One end of a track unit's restraint rod is a ball joint hung under a bracket on the vehicle. We need the spacers above and below the ball, two per unit, 6,000 a year.

The ball has a 10 mm bore, is 14 mm wide and has flat faces 12.9 mm across. The rod end's head round it is 28 mm in diameter and 10.5 mm wide, and must tilt 13° every way. An M10 × 60 bolt, class 10.9, with 34 mm of plain shank, goes down through the 10 mm bracket, one spacer, the ball and the other spacer to a nut. It is tightened to 70 N·m, about 35 kN.

The rod pulls sideways on the ball with up to 10.1 kN. The bolt is held only at the bracket. Salt, mud and frost.

Held at one end, a bare bolt would bend: 10.1 kN acting 17 mm below the bracket is 172 N·m, or about 1,750 MPa in a 10 mm shank. So the stack must stay clamped and carry the bending by pressing on the bracket. With an 18 mm face and a 10.3 mm bore there, pressure can centre only 3.0 mm off the bolt before the far edge lifts, so holding the stack closed takes 172 / 3.0 = about 57 kN. The bolt gives 35, and the face starts to gape at about 6.2 kN of pull.

At the ball the spacer narrows to 13 mm to match the flat face. At 70 N·m that small ring sees 35,000 / 49 = about 710 MPa from the clamping alone, which rules out ordinary steel. I use 42CrMo4 bar, bought hardened and tempered, then turned and zinc plated. But with the bolt held at one end, the full pull, 7 mm from the upper spacer's nose, adds 71 N·m, or about 540 MPa at one edge. That makes 1,250 MPa, and bar of this size yields at about 750.

So the bolt has to be held at both ends. I'm asking the bracket's designer for a second 10 mm leg under the lower spacer, with 34 mm clear between the legs, and the track unit's designer for an M10 × 80 bolt, class 10.9, with a 2 mm washer under its nut. The legs have to be stiff, and shimmed snug to the stack, so that they hold the bolt's ends square and don't use up its clamping. Each leg then sees 10.1 × 34 / 8 = 43 N·m, which takes 14 kN to hold closed. Tightening to 50 N·m, about 25 kN, is enough, and the nose sees about 510 MPa from clamping and 60 from bending, 570 in all. At 70 N·m it would see 770, so I'm asking for the lower torque too. In a bracket with one leg the joint gapes and the upper nose is crushed, so the spacer mustn't be fitted there.

The nose opens to 18 mm at 45°. A straight 18 mm spacer would touch the rod end's head before 13° of tilt. The length is 10 mm, so two legs, two spacers and the ball add up to 54 mm. That is the plain shank of the M10 × 80 bolt, so the load bears on no thread, and the washer keeps the nut clear of the shank.

CAD program (CadQuery, mm):

```python
"""Rod end spacer."""

import cadquery as cq

SPACER = (10.3, 18, 10)
SPACER_NOSE = 13

SPACER_STEPS = [(SPACER_NOSE / 2, 0), (SPACER[1] / 2, (SPACER[1] - SPACER_NOSE) / 2)]

spacer = (
    cq.Workplane("XZ")
    .polyline([(0, 0), *SPACER_STEPS, (SPACER[1] / 2, SPACER[2]), (0, SPACER[2])])
    .close()
    .revolve(360, (0, 0), (0, 1))
    .cut(cq.Workplane("XY").circle(SPACER[0] / 2).extrude(SPACER[2]))
)

result = spacer
```
